- Carries the battery of a quadcopter: 1.5 kg, strapped on top, pressing with 74 N in a 5 g pull-up.
- Positions in mm from the frame centre, x right, y forward.
- It rests on eight standoffs, 5.6 in diameter with M3 threads, at (±16.25, 90), (±12.75, 53), (±12.75, −54.5) and (±12.75, −112.5).
- Two camera plates, 2.5 thick, reach up into it at x = ±11.25. Each has a tab 6 long and 3 high at y = 84.2, to be held with 0.1 play. Their front lugs start at y = 94.1, and the deck must stop short of them.
- Propellers sweep circles of radius 127 about (±148.5, ±148.5).
- Straps must not be cut by its edges.
- As light as the load allows, for outdoor use. 5,000 a year.

A 74 N load is small for a metal deck, so the work here is in removing weight. I rout the plate from 2 mm 7075-T6 sheet. It is anodised last, because this alloy corrodes outdoors when bare.

- Most of it is 28 mm wide. It swells to ears only where the standoffs need metal round their screws.
- Five pairs of slots and three chevrons lighten the middle. The slots leave 17 mm of width at mid-span. With all 74 N at one point on the 107.5 mm between standoffs, that section sees about 175 MPa, against a yield of about 500 MPa. In 3 mm sheet it would see about 78 MPa, under a sixth of yield, and the deck would weigh 41 g instead of 27 g. In 1.5 mm sheet it would see about 310 MPa and sag some 5 mm under the battery, so I stop at 2 mm.
- The camera plates' tabs and lugs are 3 mm high and would stand 1 mm proud of this deck. I ask their designer to take 1 mm off the height of both.
- The camera tabs enter slots of 8.0 × 2.6 mm. The front edge stops at y = 93.5, 0.6 mm short of the lugs.
- The rear corners stay more than 9 mm outside the propeller circles.
- The outline has rounded corners, and the edges, drawn sharp, are broken on both faces after routing so that they don't cut the straps.

CAD program (FreeCAD, mm):

```python
"""Top plate. The battery deck."""

import math
import FreeCAD as App
import Part
from FreeCAD import Vector

PLATE_T = 2  # the camera plates' tabs and lugs are to be no higher
CAMERA_T = 2.5
SCREW_HOLE_D = 3.2
NOSE_X, NOSE_Y = 16.25, 90
POST_X = 12.75
FRONT_Y, REAR_Y, TAIL_Y = 53, -54.5, -112.5
CAMERA_BAY = 20  # takes a standard 20 mm camera, or a 19 mm micro camera on its two shims
CAMERA_X = (CAMERA_BAY + CAMERA_T) / 2
TAB_L = 6
TAB_PLAY = 0.1  # in all, along and across a slot
TAB_SLOT_W = CAMERA_T + TAB_PLAY
TAB_SLOT_L = round(TAB_L + TAB_PLAY + TAB_SLOT_W - math.sqrt(TAB_SLOT_W**2 - CAMERA_T**2), 1)  # the tab's corners stop on the round ends
UPPER_TAB_Y = 84.2
DECK_FRONT_Y = 93.5
DECK_X = 14
DECK_END_Y = -117
FRONT_NOTCH_Y, END_NOTCH_Y = 87.5, -113.4
NOSE_WING_X, FRONT_EAR_X, REAR_EAR_X = 19.7, 17.2, 16.5
EAR_R = 4
DECK = [(7.5, FRONT_NOTCH_Y, 1.8), (8.9, DECK_FRONT_Y, 1.2), (NOSE_WING_X, DECK_FRONT_Y, 1.5), (NOSE_WING_X, 84.7, 3),
        (DECK_X, 76.8, EAR_R), (DECK_X, 66.5, EAR_R), (FRONT_EAR_X, 62.3, EAR_R), (FRONT_EAR_X, 51.3, EAR_R), (DECK_X, 47.5, EAR_R),
        (DECK_X, -47.5, EAR_R), (REAR_EAR_X, -51, EAR_R), (REAR_EAR_X, -56.5, EAR_R), (DECK_X, -61, EAR_R),
        (DECK_X, -108, EAR_R), (REAR_EAR_X, -111, EAR_R), (REAR_EAR_X, DECK_END_Y, EAR_R), (9, DECK_END_Y, EAR_R), (5, END_NOTCH_Y, EAR_R)]
VENT_X0, VENT_X1, VENT_RAKE, VENT_R = 1.5, 7, 2.4, 1.8
VENTS = [(47.2, -1, 26.4, -1), (8.4, -1, -12.8, 1), (-30.8, 1, -51.6, 1), (-68, -1, -77.6, -1), (-83.5, -1, -107.2, 1)]
HEART_X, HEART_L, HEART_RAKE = 5, 6, 2.7
HEARTS = [(20.4, 1), (-24.8, -1), (-57.3, 1)]  # y of the point, and the way it points


def pairs(*points):
    """Each point on the right side and on the left."""
    return [(side * x, y) for x, y in points for side in (1, -1)]


END_POSTS = pairs((NOSE_X, NOSE_Y), (POST_X, TAIL_Y))
MIDDLE_POSTS = pairs((POST_X, FRONT_Y), (POST_X, REAR_Y))


def both_sides(corners):
    """A whole outline from its right half."""
    return corners + [(-x, y, r) for x, y, r in reversed(corners) if x]


def rounded(corners):
    """A polygon with a radius of its own at each corner."""
    points = [Vector(x, y, 0) for x, y, _ in corners]
    arcs = []
    for i, (_, _, radius) in enumerate(corners):
        corner = points[i]
        back = (points[i - 1] - corner).normalize()
        ahead = (points[(i + 1) % len(points)] - corner).normalize()
        inward = (back + ahead).normalize()
        half_angle = back.getAngle(ahead) / 2
        tangent = radius / math.tan(half_angle)
        middle = corner + inward * (radius / math.sin(half_angle) - radius)
        arcs.append((corner + back * tangent, middle, corner + ahead * tangent))
    edges = []
    for i, (start, middle, end) in enumerate(arcs):
        edges.append(Part.Arc(start, middle, end).toShape())
        edges.append(Part.LineSegment(end, arcs[(i + 1) % len(arcs)][0]).toShape())
    return Part.Face(Part.Wire(edges))


def vent(side, front, front_way, rear, rear_way):
    """One slot of a pair, with raked ends."""
    corners = [(VENT_X0, front), (VENT_X1, front + front_way * VENT_RAKE), (VENT_X1, rear + rear_way * VENT_RAKE), (VENT_X0, rear)]
    return rounded([(side * x, y, VENT_R) for x, y in corners])


def heart(point, way):
    """A blunt chevron on the centre line."""
    corners = [(0, 0), (HEART_X, HEART_RAKE), (HEART_X, HEART_RAKE + HEART_L), (0, HEART_L)]
    return rounded(both_sides([(x, point - way * back, VENT_R) for x, back in corners]))


def tab_slot(x, y):
    """A round-ended slot along y."""
    r = TAB_SLOT_W / 2
    h = TAB_SLOT_L / 2 - r
    a, b = Vector(x + r, y - h, 0), Vector(x + r, y + h, 0)
    c, d = Vector(x - r, y + h, 0), Vector(x - r, y - h, 0)
    return Part.Face(Part.Wire([
        Part.LineSegment(a, b).toShape(),
        Part.Arc(b, Vector(x, y + h + r, 0), c).toShape(),
        Part.LineSegment(c, d).toShape(),
        Part.Arc(d, Vector(x, y - h - r, 0), a).toShape(),
    ]))


outline = rounded(both_sides(DECK))
windows = [vent(side, *row) for row in VENTS for side in (1, -1)] + [heart(*row) for row in HEARTS]
windows += [tab_slot(x, y) for x, y in pairs((CAMERA_X, UPPER_TAB_Y))]
cutters = [window.extrude(Vector(0, 0, PLATE_T)) for window in windows]
cutters += [Part.makeCylinder(SCREW_HOLE_D / 2, PLATE_T, Vector(x, y, 0)) for x, y in END_POSTS + MIDDLE_POSTS]
plate = outline.extrude(Vector(0, 0, PLATE_T)).cut(cutters)

result = plate
Part.show(result)
```
